Main body of a rod actuator: it holds motor, gears and screw bearings. Datum: screw axis, z = 0 at the cover's joint; x points to the motor (mm).

- Cover: 2 mm dowels (−13.2, 16.7), (46.3, −6); M3 screws (−4, ±16), (33, ±16).
- Gear shafts (21.4, −5.8), (15.7, 5.9): 6 mm flanged bushes, flange seat z = 13.
- Screw: 10 mm, in a bearing pair 22 × 14, rear face z = 12.7; retainer screws M3 (3, ±13.6). Thrust 1,060 N both ways.
- Motor: x = 33, face z = 18, can 31, pilot 10, M3 at y = ±9.5; leads leave its face at (42.4, 2) and pass, with their 7 × 3.8 plug, into the gears' space.
- Front, z = 35: tube with M3 threads (−9.7, ±9.7), (9.7, −9.7) and inner flats 12.4 from the axis at −x and ±y; switch board 6 × 1.6 at (12.2, 6); 17 mm buffer; M3 posts (18.3, ±14.2).
- Lead grommet, neck 7 × 8, at a motor-end corner; cores continue to the tube.
- Within 70 × 40; dusty room; 180 a year.

Gear centres, bearing seat and motor pilot must agree closely, so I bore them all in one block of 6061-T6. At 180 a year milling is cheaper than a casting die.

The block is 66 × 38 × 35 mm, or 37 mm over the pads on its front. From behind, a 13 mm deep room with 2 mm walls takes the gears. From the front, a 31.3 mm bore takes the first 17 mm of the motor. The 5 mm floor between them carries the motor's pilot and screws.

The bearing seat is 22.01 mm, so the pair slides in, and 13.7 mm deep, so 0.3 mm stands proud for the retainer to clamp. Beyond it a 19 mm relief leaves a shoulder for the outer ring only.

On the front, three pads 2 mm high reach 12.25 mm from the axis and centre the tube by its flats. A 3 mm deep slot holds the switch board's end, and a 16.8 mm recess grips the 17 mm buffer. A 5.2 mm hole takes the cores to the tube, and a notch at the joint traps the grommet's neck.

CAD program (CadQuery, mm):

```python
"""Gear case. z counts from the actuator's rear pin: the cover's joint, the brief's z = 0, is at z = 28 here."""

import math
import cadquery as cq

EDGE = 0.5  # the front's broken edge
FINE_EDGE = 0.3  # lead-ins
M3_CLEAR = 3.4
CASE_X, CASE_W, CASE_R, CASE_END_R, CASE_WALL = (-15.5, 50.5), 38, 3, 17.5, 2
SEAM_Z = 28
CASE_Z = 63
CASE_FLOOR = 41
ROOM_R = 7.5
ROOM_FILLET = 2.5
MOTOR_X = 33
MOTOR_Z = 46
MOTOR_D = 31
MOTOR_BOSS = 10
MOTOR_SCREW_Y = 9.5
PLUG_WAY, PLUG_WAY_L, PLUG_WAY_W = (42.4, 2), 10, 5.2  # the motor's leads and their plug pass the floor here
MOTOR_BORE, MOTOR_PILOT = MOTOR_D + 0.3, MOTOR_BOSS + 0.03
COVER_SCREWS = [(x, y) for x in (-4, MOTOR_X) for y in (-16, 16)]
COVER_TAP_L, BOSS_R = 8, 3.2
DOWELS = [(-13.2, 16.7), (46.3, -6)]
DOWEL_D = 2
DOWEL_DEPTH = 4.5
BEARING_D = 22
BEARING_W = 7
BEARING_RELIEF = 19
SCREW_PASS = 12
BEARING_SLIP, BEARING_NIP = 0.01, 0.3  # the pair slides into its seat and onto its journal, and stands proud, so that the retainer clamps it
BEARING_SEAT, BEARING_FACE = BEARING_D + BEARING_SLIP, CASE_FLOOR - BEARING_NIP
BEARING_Z = BEARING_FACE + 2 * BEARING_W
RELIEF_Z, M3_CORE, M3_RUN_OUT = BEARING_Z + 1, 2.5, 1.5
DOWEL_SEAT_L = DOWEL_DEPTH + 0.6
RETAINER_SCREWS = [(3, s * 13.6) for s in (-1, 1)]
GROMMET_ANGLE = 45
NOTCH_W = 7
NOTCH_H = 8
WIRE_WAY, WIRE_HOLE = (9.9, 10.5), 5.2
FAST_M, FAST_PINION, FAST_WHEEL = 0.5, 14, 38
SLOW_M, SLOW_PINION, SLOW_WHEEL = 0.6, 15, 41
SECOND_ANGLE = 20.5
FAST_SPAN, SLOW_SPAN = FAST_M * (FAST_PINION + FAST_WHEEL) / 2, SLOW_M * (SLOW_PINION + SLOW_WHEEL) / 2
GEAR_BUSH_OD = 6
GEAR_BUSH_DEPTH = 3.6
REAR_BUFFER_SEAT = 16.8
REAR_BUFFER_IN = 3
PORT = 9.7
PORTS = [(-PORT, -PORT), (-PORT, PORT), (PORT, -PORT)]
PILOT_R, PILOT_L, PILOT_T, PILOT_H = 12.25, 10, 2.4, 2  # three pads that centre and clock the tube
BOARD_T = 1.6
STRIP_X, STRIP_Y, STRIP_W, STRIP_SLOT, STRIP_IN = 12.2, 6.8, 6, 1.8, 3
POST = (18.3, 14.2)
POST_TAP_L = 7.5


def polar(length, angle):
    a = math.radians(angle)
    return complex(length * math.cos(a), length * math.sin(a))


def xy(p):
    return (p.real, p.imag)


def apex(a, from_a, b, from_b):
    """The third corner of a triangle, to the right of the way from a to b."""
    base = abs(b - a)
    along = (from_a**2 - from_b**2 + base**2) / (2 * base)
    return a + (b - a) / base * complex(along, -math.sqrt(from_a**2 - along**2))


SECOND = polar(SLOW_SPAN, SECOND_ANGLE)
FIRST = apex(SECOND, FAST_SPAN, MOTOR_X, FAST_SPAN)
GEAR_AXLES = [xy(FIRST), xy(SECOND)]
POSTS = [(POST[0], s * POST[1]) for s in (-1, 1)]
MOTOR_SCREWS = [(MOTOR_X, s * MOTOR_SCREW_Y) for s in (-1, 1)]


def level(z):
    return cq.Workplane("XY", origin=(0, 0, z))


def bore(z, places, d, depth, lead=0.0):
    """Cutters for holes that start at z, with a lead-in at the mouth; they go up, or down if the depth is negative."""
    r = d / 2
    wall = [(r + lead, 0), (r, math.copysign(lead, depth))] if lead else [(r, 0)]
    cutter = (
        cq.Workplane("XZ")
        .polyline([(0, 0), *wall, (r, depth), (0, depth)])
        .close()
        .revolve(360, (0, 0, 0), (0, 1, 0))
        .val()
    )
    return cq.Workplane("XY").newObject([cutter.moved(cq.Location(cq.Vector(x, y, z))) for x, y in places])


def case_block(height, inset=0.0, corner=CASE_R):
    return (
        cq.Workplane("XY", origin=(sum(CASE_X) / 2, 0, SEAM_Z))
        .box(CASE_X[1] - CASE_X[0] - 2 * inset, CASE_W - 2 * inset, height, centered=(True, True, False))
        .edges("|Z and >X")
        .fillet(CASE_END_R - inset)
        .edges("|Z and <X")
        .fillet(corner)
    )


def gear_room():
    """Inside of case and cover, round the bosses of four screws and a dowel."""
    height = CASE_FLOOR - SEAM_Z
    bosses = level(SEAM_Z).pushPoints([*COVER_SCREWS, DOWELS[1]]).circle(BOSS_R).extrude(height)
    return (
        case_block(height, CASE_WALL, ROOM_R)
        .cut(bosses)
        .faces("<Z")
        .wires()
        .toPending()
        .offset2D(-ROOM_FILLET)
        .offset2D(ROOM_FILLET)  # in and out again rounds the corners
        .extrude(height, combine=False)
    )


notch = (
    cq.Workplane("XY")
    .box(4 * CASE_WALL, NOTCH_W, NOTCH_H, centered=(True, True, False))
    .translate((CASE_END_R, 0, 0))
    .rotate((0, 0, 0), (0, 0, 1), GROMMET_ANGLE)
    .translate((CASE_X[1] - CASE_END_R, CASE_W / 2 - CASE_END_R, SEAM_Z))
)

pad_r = PILOT_R - PILOT_T / 2
pilot_pads = (
    level(CASE_Z)
    .pushPoints([(0, pad_r), (0, -pad_r)])
    .slot2D(PILOT_L, PILOT_T)
    .pushPoints([(-pad_r, 0)])
    .slot2D(PILOT_L, PILOT_T, 90)
    .extrude(PILOT_H)
)

strip_slot = (
    level(CASE_Z)
    .center(STRIP_X, STRIP_Y - BOARD_T / 2)
    .slot2D(STRIP_W - 0.4 + STRIP_SLOT, STRIP_SLOT)
    .extrude(-STRIP_IN)
)

plug_way = level(CASE_FLOOR).center(*PLUG_WAY).slot2D(PLUG_WAY_L, PLUG_WAY_W, 90).extrude(MOTOR_Z - CASE_FLOOR)

case = (
    case_block(CASE_Z - SEAM_Z)
    .faces(">Z")
    .edges()
    .chamfer(EDGE)
    .cut(gear_room())
    .cut(notch)
    .union(pilot_pads)
    .cut(strip_slot)
    .cut(bore(CASE_FLOOR, [(0, 0)], BEARING_SEAT, BEARING_Z - CASE_FLOOR, FINE_EDGE))
    .cut(bore(CASE_FLOOR, [(0, 0)], BEARING_RELIEF, RELIEF_Z - CASE_FLOOR))
    .cut(bore(CASE_Z, [(MOTOR_X, 0)], MOTOR_BORE, MOTOR_Z - CASE_Z, FINE_EDGE))
)
for places, d in [([(0, 0)], SCREW_PASS), ([(MOTOR_X, 0)], MOTOR_PILOT), (PORTS + MOTOR_SCREWS, M3_CLEAR), ([WIRE_WAY], WIRE_HOLE)]:
    case = case.cut(bore(CASE_Z, places, d, CASE_FLOOR - CASE_Z))
case = (
    case.cut(bore(CASE_Z, [(0, 0)], REAR_BUFFER_SEAT, -REAR_BUFFER_IN, FINE_EDGE))
    .cut(plug_way)
    .cut(bore(CASE_FLOOR, GEAR_AXLES, GEAR_BUSH_OD, GEAR_BUSH_DEPTH, FINE_EDGE))
    .cut(bore(SEAM_Z, DOWELS, DOWEL_D, DOWEL_SEAT_L))
)
for z, places, depth, way in [(SEAM_Z, COVER_SCREWS, COVER_TAP_L, 1), (CASE_Z, POSTS, POST_TAP_L, -1), (CASE_FLOOR, RETAINER_SCREWS, POST_TAP_L, 1)]:
    case = case.cut(bore(z, places, 3, way * depth))
    case = case.cut(bore(z, places, M3_CORE, way * (depth + M3_RUN_OUT)))

result = case
```
